A laboratory bench balance needs the loose tray on which vessels stand, at least 300 x 220 mm, washed with water or 70% ethanol. It rests on four rubber dampers, 40 mm across, centred at x = ±154 and y = ±101 mm; measured down from their tops, the housing's highest collars lie at 8.5 mm, and its walls, 344 x 236 mm at the foot, end at 58.5 mm in an outward-sloping flange of 354 x 248 mm. The tray must lead a 100 ml spill onto that flange, never touch the housing, even when an overload sinks it by 2 mm, and stop bottles on their side from rolling; it carries 159 N in weighing and 800 N when leaned on, and 2,000 are needed a year.

The tray has to shed liquid without a seal, because any contact with the housing would carry load. A skirt 56 mm deep therefore hangs round the housing and ends about 4 mm above the flange, so 2 mm remain in an overload. The outside is 352 x 246 mm, which lets drips fall on the flange. Inside, the skirt clears the housing by about 2.6 mm at the ends and 3.6 mm along the sides. The dampers centre it with 0.5 mm of play, so it cannot shift far enough to touch.

I draw it from a laser-cut blank of 1.5 mm stainless 304, then trim and polish it. That leaves no seams to hold residue, and the steel bears water and ethanol. The upright corners have 6.5 mm inner radius, over four sheet thicknesses, and the 56 mm depth is drawn in more than one step, so that they do not tear. The edge round the top has only 1.5 mm inner radius, one sheet thickness, which is too sharp to draw over: the punch needs about 6 mm there, and a last strike brings the edge to size. A groove about 2 mm deep and 31 mm wide runs the length of the top and holds a bottle laid along it.

The part in FreeCAD (millimetres):

```python
"""Pan. It rests on the dampers' tops at z = 124.5; x and y run from its middle."""

import FreeCAD as App
import Part
from FreeCAD import Vector

PAN_L, PAN_W, PAN_R, PAN_T, PAN_EDGE = 352, 246, 8, 1.5, 3
PAN_Z, SKIRT_Z = 126, 70
GROOVE_W, GROOVE_DEPTH, GROOVE_R = 28, 2.3, 20


def pan_form(inset, bottom):
    """The pan's outside, or the form that lies inset from it, down to bottom."""
    top = PAN_Z - inset
    section = [(-PAN_W, bottom), (PAN_W, bottom), (PAN_W, top), (GROOVE_W / 2, top), (0, top - GROOVE_DEPTH), (-GROOVE_W / 2, top), (-PAN_W, top), (-PAN_W, bottom)]
    face = Part.Face(Part.makePolygon([Vector(-PAN_L, y, z) for y, z in section]))
    form = face.extrude(Vector(2 * PAN_L, 0, 0))

    # the groove's edges run along x, centred on x = 0
    valley = [e for e in form.Edges if abs(e.CenterOfMass.x) < 1 and abs(e.CenterOfMass.y) < 1]
    form = form.makeFillet(GROOVE_R + inset, valley)
    shoulders = [e for e in form.Edges if abs(e.CenterOfMass.x) < 1 and abs(abs(e.CenterOfMass.y) - GROOVE_W / 2) < 0.1]
    form = form.makeFillet(GROOVE_R - inset, shoulders)

    length, width = PAN_L - 2 * inset, PAN_W - 2 * inset
    block = Part.makeBox(length, width, PAN_Z, Vector(-length / 2, -width / 2, bottom))
    corners = [e for e in block.Edges if e.BoundBox.ZLength > PAN_Z - 1]
    form = form.common(block.makeFillet(PAN_R - inset, corners)).Solids[0]

    rim = [e for e in form.Edges if e.CenterOfMass.z > top - 2 * GROOVE_DEPTH and e.Length < length - 1]
    return form.makeFillet(PAN_EDGE - inset, rim)


pan = pan_form(0, SKIRT_Z).cut(pan_form(PAN_T, SKIRT_Z - 1))

result = pan
Part.show(result)
```
